At the mouth of a gold furnace, an insulating ring has to carry the crucible, seat the lid and keep the heat of a 1,150 °C chamber from a steel shell. From the top of the felt that it lies on (z 0), the chamber below is 63 mm in bore and the shell 142 mm inside; a 1 mm steel ring with a 117 mm opening holds it down from z 17. Three 2.9 mm tapping screws, 120° apart at z 11, fix that ring to the shell, and their points reach in to 66.8 mm from the axis. The crucible, 35 N when full, hangs at z 20 by a flat flange 88 mm across, under which a cone narrows from 77 to 58 mm over 19 mm. The lid's flat rim, 104 to 119 mm across, rests at the same height and must not touch the steel ring. Yearly need: 2,000.

The part needs a hot face and a cool rim within 40 mm, under a light load. Rigid ceramic fibre board does that, and milling it from above in one set-up gives every face but the underside, which is the board's own.

The outside is 141 mm across, 0.5 mm clear of the shell all round. A flange 17 mm high lies under the steel ring. The points of the ring's screws go 70.5 − 66.8 = 3.7 mm into its side; they pierce the soft board as they are driven, so it has no holes for them. Inside the ring's opening the collar rises to 20 mm at a diameter of 116, so the lid meets fibre 2 mm above the steel.

The mouth is 80 mm at the top and narrows to the 63 mm bore at z 3. This flare follows the crucible's cone with 1.5 mm of play, so the cone centres the crucible while the flange carries it.

The flange bears on a ring from 80 to 88 mm across, 1,056 mm². The pressure is 35 / 1,056 = 0.03 MPa, little for the board.

The part in OpenSCAD (millimetres):

```openscad
// Collar.

$fn = 192;

LINING_R = 70.5;
BORE_R = 31.5;
COLLAR_R = 58;
MOUTH_R = 40;
COLLAR_H = 20;
COLLAR_FLANGE = 17;
THROAT = 3;

rotate_extrude()
    polygon([
        [BORE_R, 0],
        [LINING_R, 0],
        [LINING_R, COLLAR_FLANGE],
        [COLLAR_R, COLLAR_FLANGE],
        [COLLAR_R, COLLAR_H],
        [MOUTH_R, COLLAR_H],
        [BORE_R, THROAT]
    ]);
```
